Inside a greased toy gearbox, an idler passes the motor pinion's turn on to the first reduction gear. It spins on a fixed 2 mm steel pin. The pinion has 10 teeth, 8 mm from that pin, and the reduction gear 40 teeth, 14 mm from it; both are acetal, with module 0.4, a 25 degree pressure angle and full-depth teeth. Heights are from the gearbox's mid-plane: both mates are toothed from 6.2 to 8.8 mm, a fixed plate lies below with its top at 5.9 mm, and a boss of the cover stands above at 11.6 mm. The pinion runs at up to 6,740 rpm and gives 12 mN m at most. 100,000 idlers are wanted each year.

Both centre distances give 30 teeth: (30 + 10) x 0.4 / 2 = 8 mm and (40 + 30) x 0.4 / 2 = 14 mm. The idler turns at up to about 2,250 rpm. The pinion pushes with 12 mN m / 2 mm = 6 N along the pitch circle, which is 6 N / cos 25° = 6.6 N square to the tooth. The reduction gear pushes back as hard, so the pin carries up to 13.2 N.

The mates are acetal, so this gear is PA6; unlike plastics wear each other less. It is injection moulded, the practical way to form such fine teeth in quantity.

The toothed wheel is only 2.6 mm thick and would tilt on its pin. A hub 4.2 mm across therefore runs from 6.0 to 11.4 mm. That is 5.4 mm of bearing, more than two pin diameters, with 0.1 mm free below and 0.2 mm above. The bore is 2.1 mm, for 0.1 mm of play. The gate lies in a dimple on the wheel's underside, 3.6 mm from the axis, so that its stub stays clear of the plate.

CAD program (CadQuery, mm):

```python
"""Input idler."""

import math
import cadquery as cq

PRESSURE_ANGLE, ADDENDUM, DEDENDUM, BACKLASH = 25, 0.85, 1.15, 0.16  # the last three in modules
FULL_ADDENDUM, LEAST_BACKLASH = 1.0, 0.08  # the motors' teeth have full depth; the second in mm
GATE_DIMPLE_D, GATE_DIMPLE_H = 1.5, 0.5


def polar(r, angle):
    return r * math.cos(math.radians(angle)), r * math.sin(math.radians(angle))


def tooth_ring(teeth, module=1.0, addendum=ADDENDUM):
    """Outline of an involute spur gear, with a tooth on +x."""
    alpha, r = math.radians(PRESSURE_ANGLE), module * teeth / 2
    base, tip, root = r * math.cos(alpha), r + module * addendum, r - module * (addendum + DEDENDUM - ADDENDUM)
    backlash = max(BACKLASH, LEAST_BACKLASH / module)

    def involute(a):
        return math.tan(a) - a

    def half(at):
        return math.degrees((math.pi / 2 - backlash / 2) / teeth + involute(alpha) - involute(math.acos(min(1, base / at))))

    flank = (root, (max(root, base) + tip) / 2 if root > base else r, tip)
    ring = cq.Workplane("XY").moveTo(*polar(root, -half(root)))
    for k in range(teeth):
        at = 360 * k / teeth
        rise, fall = ([polar(f, at + side * half(f)) for f in flank] for side in (-1, 1))
        if k > 0:
            ring = ring.lineTo(*rise[0])
        ring = ring.threePointArc(rise[1], rise[2]).lineTo(*fall[2]).threePointArc(fall[1], fall[0])
    return ring.close()


PLATE_TOP = 5.9
GEAR_BORE = 2.1
GEAR_BOSS_D = 4.2
STUB_HUB_TOP = 11.4
STUB_GATE = 3.6  # gated from below, so far from the axis


def stub_hub():
    """A hub of over two pin diameters keeps a thin wheel from tilting."""
    r, middle = GEAR_BOSS_D / 2, (bottom + top) / 2
    return (
        cq.Workplane("XZ")
        .polyline([(0, PLATE_TOP + 0.1), (r, PLATE_TOP + 0.1), (r + 0.1, middle), (r, STUB_HUB_TOP), (0, STUB_HUB_TOP)])
        .close()
        .revolve(360, (0, 0), (0, 1))
    )


def gate_dimple(face, out):
    """Sinks the gate's stub below the face that it stands on."""
    return (
        cq.Workplane("XY", origin=(*polar(out, 45), face))
        .circle(GATE_DIMPLE_D / 2)
        .extrude(GATE_DIMPLE_H, both=True)
    )


teeth = 30
module, bottom, top = 0.4, 6.2, 8.8

result = (
    tooth_ring(teeth, module, FULL_ADDENDUM)
    .extrude(top - bottom)
    .translate((0, 0, bottom))
    .union(stub_hub())
    .cut(gate_dimple(bottom, STUB_GATE))
    .faces(">Z")
    .workplane(origin=(0, 0, STUB_HUB_TOP))
    .hole(GEAR_BORE)
)
```
